All the keys of a small remote, in one piece if you can; 50,000 remotes a year. Board top is z 0, the origin the ring's middle.

Contacts are closed by a conductive touch at (0, 0); at radius 11.8 on both axes; at radius 27.3 toward -y, x = ±2.8, ±8.4, ±14; and at x = ±2.9, y -42.5 and -60.

The lid's inside is at z 2.4, its outside at 4. Openings: radius 16.7; an arc, radii 23.9 to 30.7, 32.9 wide; radius 5.5 at y -42.5 and -60. All round the pocket's wall runs a ledge, 1.2 wide, with its face at z 0.9. The pocket has half-widths of about 20 at y 0, 17.6 at -40 and 12.4 at -69, and spans y 20 to -84. Posts of 4.4 pass at (±16.4, -14) and (0, -74).

Silicone, pressed in a shut mould, can be key, spring and dust seal at once. A 1 mm sheet fills the pocket, whose wall leans in by 0.1 mm up to the ledge, with 0.3 mm to spare, and the lid's ledge squeezes its edge by 0.1. Two slots and a hole let the posts through.

Under each group of keys, and 0.4 mm beyond them, the sheet is hollow to z 1.2, with a web of 0.3 mm above. Conductive pills, 3 mm across, hang from the web over the fifteen contacts and end at z 0.6. That is the travel, and the silicone round the hollow springs the keys back. With full feet over a hollow only 0.1 mm larger than the keys, the web would have to stretch to √(0.1² + 0.6²) = 0.61 mm to let a key sink 0.6. That is six times its width, and the keys would be far too stiff. So the keys' feet are cut back by 0.6 mm at the outer edge of each group, from the web up to z 2.4. The web then spans 0.4 + 0.6 = 1 mm and stretches to √(1² + 0.6²) = 1.17 mm, by 17%. The feet still cover the pills, and silicone strips off such a step. The pressing force is still to be tested.

Air shut in the hollows would resist the keys. A channel in the sheet's underside, 2 mm wide and 0.3 deep, lets it out: it runs along x 0 from the ring's hollow through the others to the hole at y -74. The post there has only 0.15 mm all round and may lie against the channel's mouth, so a recess of the same depth, 1 mm wide, surrounds the hole.

The keys rise to z 5.2, so they stand 1.2 mm above the lid and still 0.6 when pressed. They clear the openings by 0.3 mm. A skirt 0.7 mm larger than the keys stays under the lid and keeps them in. Gaps of 1.3 mm part the six arc keys and split both round ones; 0.8 mm parts the centre key from its four-way ring.

CAD program (FreeCAD, mm):

```python
"""Keymat."""

import math
import FreeCAD as App
import Part
from FreeCAD import Vector

REMOTE_PLAN = ((0, 22), (15.6, 15.6), (22, 0), (20.9, -22), (19.6, -40), (17.3, -57.5), (14.4, -69), (10.3, -79), (0, -86))
REMOTE_H = 18
REMOTE_SKIN = 1.6
REMOTE_BOARD_Z = 12.8
REMOTE_BOARD_T = 1.2
MAT_T = 1
KEY_PROUD = 1.2
KEY_WEB_T, KEY_HOLLOW, KEY_STEP = 0.3, 0.4, 0.6  # the web spans hollow and step, 1 mm, round each group of keys
MAT_Z = REMOTE_BOARD_Z + REMOTE_BOARD_T
KEY_RING_RS, CENTRE_KEY_R = (7.2, 16.4), 6.4
ARC_RS, ARC_KEYS, ARC_PITCH, KEY_GAP = (24.2, 30.4), 6, 5.6, 1.3
ROUND_KEY_YS, ROUND_KEY_R = (-42.5, -60), 5.2
ARC_XS = [(k - (ARC_KEYS - 1) / 2) * ARC_PITCH for k in range(ARC_KEYS)]
KEY_RING_R = sum(KEY_RING_RS) / 2
KEY_CONTACTS = [(0, 0), (0, KEY_RING_R), (KEY_RING_R, 0), (0, -KEY_RING_R), (-KEY_RING_R, 0),
                *[(x, -math.sqrt((sum(ARC_RS) / 2) ** 2 - x * x)) for x in ARC_XS],
                *[(s * (ROUND_KEY_R + KEY_GAP / 2) / 2, y) for y in ROUND_KEY_YS for s in (-1, 1)]]
REMOTE_SCREWS = [(16.4, -14), (-16.4, -14), (0, -74)]
SHEET_HOLE_D = 4.7
AIR_W, AIR_DEPTH = 2, 0.3


def peg(x, y, d, z0, z1):
    """A round boss or hole, d across."""
    return Part.makeCylinder(d / 2, z1 - z0, Vector(x, y, z0))


def bar(x, y, length, width, z0, z1):
    """A block or pocket, length x width, centred on x, y."""
    return Part.makeBox(length, width, z1 - z0, Vector(x - length / 2, y - width / 2, z0))


def oblong(x, y, length, width, z0, z1):
    """A slot along x with round ends."""
    r = width / 2
    x0, x1 = x - length / 2 + r, x + length / 2 - r
    outline = [Part.LineSegment(Vector(x0, y - r, z0), Vector(x1, y - r, z0)),
               Part.Arc(Vector(x1, y - r, z0), Vector(x1 + r, y, z0), Vector(x1, y + r, z0)),
               Part.LineSegment(Vector(x1, y + r, z0), Vector(x0, y + r, z0)),
               Part.Arc(Vector(x0, y + r, z0), Vector(x0 - r, y, z0), Vector(x0, y - r, z0))]
    return Part.Face(Part.Wire([g.toShape() for g in outline])).extrude(Vector(0, 0, z1 - z0))


def spline(points, start, end, knots):
    """The cubic spline that meets each point at its knot, with the given derivatives at its ends."""
    h = [b - a for a, b in zip(knots, knots[1:])]
    slopes = [(b - a) * (1 / s) for a, b, s in zip(points, points[1:], h)]
    d = [start, *slopes[1:], end]
    # relax the inner derivatives until the curvature is continuous
    for _ in range(60):
        for i in range(1, len(h)):
            pull = (slopes[i - 1] * h[i] + slopes[i] * h[i - 1]) * 3 - d[i - 1] * h[i] - d[i + 1] * h[i - 1]
            d[i] = pull * (1 / (2 * (h[i - 1] + h[i])))
    poles = [points[0], points[0] + start * (h[0] / 3)]
    for i in range(1, len(h)):
        bend = slopes[i] * 3 - d[i] * 2 - d[i + 1]
        poles.append(points[i] + d[i] * ((h[i] - h[i - 1]) / 3) - bend * (h[i - 1] / 3))
    poles += [points[-1] - end * (h[-1] / 3), points[-1]]
    curve = Part.BSplineCurve()
    curve.buildFromPolesMultsKnots(poles, [4] + [1] * (len(h) - 1) + [4], knots, False, 3)
    return curve


def contour(plan, inset, z, steps=28):
    """The smooth outline through one side's points, moved inward by inset."""
    points = [Vector(x, y, 0) for x, y in plan]
    knots = [0.0]
    for a, b in zip(points, points[1:]):
        knots.append(knots[-1] + (b - a).Length)
    curve = spline(points, Vector(1, 0, 0), Vector(-1, 0, 0), knots)
    side, length = curve.toShape(), curve.length()
    params = [curve.parameterAtDistance(length * k / steps) for k in range(steps)] + [curve.LastParameter]
    right = [side.valueAt(u) + side.tangentAt(u).cross(Vector(0, 0, 1)) * inset + Vector(0, 0, z) for u in params]
    left = [Vector(-p.x, p.y, z) for p in right]
    stride = Vector((right[1] - right[0]).Length, 0, 0)
    knots = [float(k) for k in range(steps + 1)]
    return Part.Face(Part.Wire([spline(points, stride * way, stride * -way, knots).toShape()
                                for points, way in ((right[::-1], 1), (left, -1))]))


def key_plan(grow, z0, z1, parted=False):
    """Each group of keys, for skirt and hollow, or, parted, the keys themselves."""
    keys = peg(0, 0, 2 * (ARC_RS[1] + grow), z0, z1).cut(peg(0, 0, 2 * (ARC_RS[0] - grow), z0, z1))
    keys = keys.common(bar(0, -ARC_RS[1], ARC_KEYS * ARC_PITCH - KEY_GAP + 2 * grow, ARC_RS[1], z0, z1))
    keys = keys.fuse([peg(0, y, 2 * (ROUND_KEY_R + grow), z0, z1) for y in ROUND_KEY_YS])
    ring = peg(0, 0, 2 * (KEY_RING_RS[1] + grow), z0, z1)
    if parted:
        gaps = [bar(x + ARC_PITCH / 2, -ARC_RS[0], KEY_GAP, 16, z0, z1) for x in ARC_XS[:-1]]
        gaps += [bar(0, y, KEY_GAP, 3 * ROUND_KEY_R, z0, z1) for y in ROUND_KEY_YS]
        keys = keys.cut(gaps)
        ring = ring.cut(peg(0, 0, 2 * KEY_RING_RS[0], z0, z1)).fuse(peg(0, 0, 2 * CENTRE_KEY_R, z0, z1))
    return keys.fuse(ring)


def remote_sheet(z, thickness):
    """Board and keymat share this outline, with room for the three bosses."""
    sheet = contour(REMOTE_PLAN, 2.4, z).extrude(Vector(0, 0, thickness))
    for x, y in REMOTE_SCREWS:
        if x:
            sheet = sheet.cut(oblong(x + math.copysign(3, x), y, 11, 5, z, z + thickness))
        else:
            sheet = sheet.cut(peg(x, y, SHEET_HOLE_D, z, z + thickness))
    return sheet


def make_keymat():
    web_z, top = MAT_T + 0.2, REMOTE_H + KEY_PROUD - MAT_Z
    foot_z, lid_z = web_z + KEY_WEB_T, REMOTE_H - REMOTE_SKIN - MAT_Z
    mat = remote_sheet(0, MAT_T)
    mat = mat.fuse(key_plan(0.7, MAT_T, foot_z))
    mat = mat.fuse(key_plan(-KEY_STEP, foot_z, lid_z, parted=True))  # the feet, cut back to free the web
    mat = mat.fuse(key_plan(0, lid_z, top, parted=True)).removeSplitter()
    rims = [e for e in mat.Edges if len(e.Vertexes) == 1 and e.CenterOfMass.z > top - 1e-3]
    mat = mat.makeFillet(0.5, rims)
    mat = mat.cut(key_plan(KEY_HOLLOW, 0, web_z))
    mat = mat.fuse([peg(x, y, 3, 0.6, web_z) for x, y in KEY_CONTACTS])  # contact pills
    # a channel lets the air out of the hollows, to a recess round the last post's hole
    x, y = REMOTE_SCREWS[-1]
    mat = mat.cut(bar(x, (y - KEY_RING_RS[1]) / 2, AIR_W, -y - KEY_RING_RS[1], 0, AIR_DEPTH))
    mat = mat.cut(peg(x, y, SHEET_HOLE_D + 2, 0, AIR_DEPTH))
    return mat.removeSplitter()


result = make_keymat()
Part.show(result)
```
